- Closes a hand opening in the side of a robot's cast-iron base. A fitter takes it off to reach the cables inside.
- Opening: 208 mm wide, 96 mm high, in a flat cast face about 264 mm wide and 155 mm high.
- Threads in that face: four M6, 12 mm deep, at the corners of a 236 × 122 mm rectangle centred on the opening.
- Loads: knocks from boots and trolleys; no working load.
- Clean-room floor, wiped down often. The cables behind are sheathed, so the joint need not be watertight.
- 600 a year, two on each robot.

The opening only needs a flat lid, so this is a laser-cut blank of 3 mm DC01 sheet, painted. No bend or machining is needed.

At 256 × 142 mm it overlaps the opening by 24 mm at each end and 23 mm above and below, and stays inside the flat face. The screws sit 10 mm from the edges, which leaves metal all round a 10 mm M6 head. Their holes are 6.6 mm, so small errors in the drilled casting don't stop a screw.

The corners have a 4 mm radius, which is kinder to hands and holds paint better than a sharp point. The plate is symmetrical, so it fits either side of the base and either way up. No gasket is used, because only sheathed cables lie behind.

CAD program (FreeCAD, mm):

```python
"""Side plate."""

import FreeCAD as App
import Part
from FreeCAD import Vector

CLEARANCE = {3: 3.4, 4: 4.5, 5: 5.5, 6: 6.6, 8: 9, 10: 11, 12: 13.5, 16: 17.5, 20: 22}


def corners(length, width):
    return [(a * length / 2, b * width / 2) for a, b in ((1, 1), (-1, 1), (-1, -1), (1, -1))]


SIDE_PLATE, SIDE_PLATE_SPOTS = (256, 142, 3), corners(236, 122)

length, width, thickness = SIDE_PLATE
r = 4
d = CLEARANCE[6]

plate = Part.makeBox(length, width, thickness, Vector(-length / 2, -width / 2, 0))
upright = [e for e in plate.Edges if abs(e.CenterOfMass.z - thickness / 2) < 1e-6]
plate = plate.makeFillet(r, upright)

holes = [Part.makeCylinder(d / 2, thickness + 2, Vector(x, y, -1)) for x, y in SIDE_PLATE_SPOTS]

result = plate.cut(holes)
Part.show(result)
```
